Bolted to a machine by four M5 screws on a 70 mm circle, this 60 mm square flange centres a servo motor by a 50 h7 pilot, 3 mm high, and carries the shaft's front bearing with 410 N across it. Behind the mounting face, the housing begins at 8 mm with a 54 mm bore to be sealed by a 1.5 mm O-ring and M3 threads at (17, 27) mm from the axis, seen from behind, repeated by quarter turns; the bearing, 35 mm across and 11 wide, starts at 4 mm with a 1.7 mm wave washer ahead of it, its outer ring free to slide, and a 28 x 4 mm shaft seal lies from 2.8 mm ahead of the face to 1.2 mm behind. Winding parts begin at 13.2 mm, or at 14.5 mm within a radius of 20.5 mm; the front is hosed down, and 20,000 flanges are made a year.

Hub, spigot and pilot on one plate suit die casting in A380, with the fits turned afterwards so that they share an axis.

The bearing seat is 35.02 mm, which lets the outer ring slide under its washer. A lip with a 24 mm hole separates washer and seal. The spigot is 0.03 mm under the housing's bore, and its groove leaves the O-ring 1.15 mm, a 23% squeeze. It ends at 12.7 mm, 0.5 mm short of the winding parts.

Between hub and spigot the casting is cored down to 3 mm behind the face, which avoids a thick lump; eight ribs, 1.6 mm thick, tie the hub back to the rim. A groove in the pilot's face thins the front likewise.

The M3 heads sit in notches 5 mm deep, so they stay below the mounting face and leave 3 mm of metal under them.

The model, in CadQuery:

```python
"""Front flange."""

import math
import cadquery as cq

FRAME = 60
AXIS_Z = FRAME / 2
LOBE_R = 3  # the housing's two lobes at each corner, round the screws
RELIEF = 20  # from the axis to the flanks of the housing's corner reliefs
SCREW_FAR, SCREW_NEAR = AXIS_Z - LOBE_R, RELIEF - LOBE_R
M3_CLEAR = 3.4
LEAD_IN = 0.5
CAST_DRAFT = 1.5
CORE_DRAFT = 3
CAST_R = 0.8
GROOVE_W, GROOVE_DEEP = 2, 1.15  # O-ring grooves, from the bore that they seal
SPIGOT_PLAY, SPIGOT_COLLAR = 0.03, 0.5  # the collar lies between a spigot's root and its groove
FLANGE_T, FLANGE_R = 8, 5
PILOT_D, PILOT_H, PILOT_CHAMFER = 50, 3, 0.3
BOLT_CIRCLE, BOLT_D, BOLT_CHAMFER = 70, 5.5, 0.5
NOTCH_W, NOTCH_DEEP, NOTCH_EDGE_R = 6.8, 5, 0.8
FACE_GROOVE_OD, FACE_GROOVE_ID, FACE_GROOVE_DEEP, FACE_GROOVE_SLOPE = 45, 35.6, 1.6, 0.3
SEAL_OD = 28
SEAL_W = 4
SEAL_Y = -2.8
SEAL_STOP_D = 24
FRONT_HUB_D, FRONT_HUB_END = 40.5, 13.7
FRONT_SPIGOT_L, FRONT_SPIGOT_ID, FLANGE_WEB = 4.7, 48.6, 3  # the spigot's cast end stays clear of the winding parts
RIBS, RIB_T = 8, 1.6
FRONT_BEARING = (15, 35, 11, 21.4)
FRONT_BEARING_Y = 4
WAVE_H = 1.7
SEAT_PLAY = 0.02
FRONT_BORE = 54


def tan(degrees):
    return math.tan(math.radians(degrees))


def turned(point, degrees):
    c, s = math.cos(math.radians(degrees)), math.sin(math.radians(degrees))
    return point[0] * c - point[1] * s, point[0] * s + point[1] * c


def around(point, count, first=0):
    return [turned(point, first + k * 360 / count) for k in range(count)]


BODY_SCREWS = around((SCREW_NEAR, SCREW_FAR), 4)
BOLTS = around((BOLT_CIRCLE / 2, 0), 4, 45)


def spigot(bore, d, root, length, way, collar=SPIGOT_COLLAR):
    """Outside of a spigot from its root to its tip: collar, O-ring groove, the land that centres it, and a lead-in."""
    near, far = root + way * collar, root + way * (collar + GROOVE_W)
    r, floor, tip = d / 2, bore / 2 - GROOVE_DEEP, root + way * length
    return [(r, root), (r, near), (floor, near), (floor, far), (r, far), (r, tip - way * PILOT_CHAMFER), (r - PILOT_CHAMFER, tip)]


def flange_plate():
    """The square plate, with a notch for each body screw."""
    square = cq.Sketch().rect(FRAME, FRAME).vertices().fillet(FLANGE_R)
    plate = cq.Workplane("YX", origin=(0, 0, FLANGE_T)).placeSketch(square).extrude(FLANGE_T, taper=CAST_DRAFT)
    lean = NOTCH_DEEP * tan(CAST_DRAFT)
    notch = (
        cq.Workplane("XY")
        .center(SCREW_NEAR, SCREW_FAR + NOTCH_W / 2)
        .slot2D(2 * NOTCH_W + 2 * lean, NOTCH_W + 2 * lean, 90)
        .extrude(NOTCH_DEEP, taper=CAST_DRAFT)
    )
    for k in range(4):
        plate = plate.cut(notch.rotate((0, 0, 0), (0, 0, 1), k * 90))
    return (
        plate.edges()
        .filter(lambda e: 1 < e.Center().z < NOTCH_DEEP - 2 and max(abs(e.Center().x), abs(e.Center().y)) > AXIS_Z - 1)
        .fillet(NOTCH_EDGE_R)
    )


def circles_at(z):
    return lambda e: e.geomType() == "CIRCLE" and abs(e.Center().z - z) < 0.01


plate = flange_plate()
back = FLANGE_T + FRONT_SPIGOT_L
seat, seal_floor = FRONT_BEARING_Y - WAVE_H, SEAL_Y + SEAL_W
seat_r, groove_floor = (FRONT_BEARING[1] + SEAT_PLAY) / 2, FACE_GROOVE_DEEP - PILOT_H
hub_foot = FRONT_HUB_D / 2 + (FRONT_HUB_END - FLANGE_WEB) * tan(CORE_DRAFT)
spigot_foot = FRONT_SPIGOT_ID / 2 - (back - FLANGE_WEB) * tan(CORE_DRAFT)

# pilot with its face groove; behind it spigot, cored ring, bearing hub and seal seat
core = (
    cq.Workplane("XZ")
    .polyline([
        (SEAL_OD / 2 + LEAD_IN, -PILOT_H), (FACE_GROOVE_ID / 2, -PILOT_H), (FACE_GROOVE_ID / 2 + FACE_GROOVE_SLOPE, groove_floor),
        (FACE_GROOVE_OD / 2 - FACE_GROOVE_SLOPE, groove_floor), (FACE_GROOVE_OD / 2, -PILOT_H),
        (PILOT_D / 2 - PILOT_CHAMFER, -PILOT_H), (PILOT_D / 2, PILOT_CHAMFER - PILOT_H), (PILOT_D / 2, 0), (FRONT_BORE / 2, 0),
        *spigot(FRONT_BORE, FRONT_BORE - SPIGOT_PLAY, FLANGE_T, FRONT_SPIGOT_L, 1),
        (FRONT_SPIGOT_ID / 2, back), (spigot_foot, FLANGE_WEB), (hub_foot, FLANGE_WEB), (FRONT_HUB_D / 2, FRONT_HUB_END),
        (seat_r + LEAD_IN, FRONT_HUB_END), (seat_r, FRONT_HUB_END - LEAD_IN), (seat_r, seat),
        (SEAL_STOP_D / 2, seat), (SEAL_STOP_D / 2, seal_floor), (SEAL_OD / 2, seal_floor), (SEAL_OD / 2, LEAD_IN - PILOT_H)])
    .close()
    .revolve(360, (0, 0, 0), (0, 1, 0))
)
flange = (
    plate.cut(cq.Workplane("XY").circle(PILOT_D / 2 + 1).extrude(FLANGE_T))
    .union(core)
    .edges().filter(circles_at(FLANGE_WEB)).fillet(CAST_R)
    .edges().filter(circles_at(groove_floor)).fillet(CAST_R)
)

# ribs across the cored ring
rib_h = FLANGE_T - FLANGE_WEB + 0.5
rib_lean = rib_h * tan(CORE_DRAFT)
ribs = (
    cq.Workplane("XY", origin=(0, 0, FLANGE_T - rib_h))
    .polarArray((FRONT_HUB_D + FRONT_SPIGOT_ID) / 4, 180 / RIBS, 360, RIBS)
    .rect((FRONT_SPIGOT_ID - FRONT_HUB_D) / 2 + 1 + 2 * rib_lean, RIB_T + 2 * rib_lean)
    .extrude(rib_h, taper=CORE_DRAFT)
)

result = (
    flange.union(ribs)
    .copyWorkplane(cq.Workplane("YX"))
    .pushPoints(BOLTS)
    .cskHole(BOLT_D, BOLT_D + 2 * BOLT_CHAMFER, 90)
    .copyWorkplane(cq.Workplane("XY", origin=(0, 0, FLANGE_T)))
    .pushPoints(BODY_SCREWS)
    .hole(M3_CLEAR)
)
```
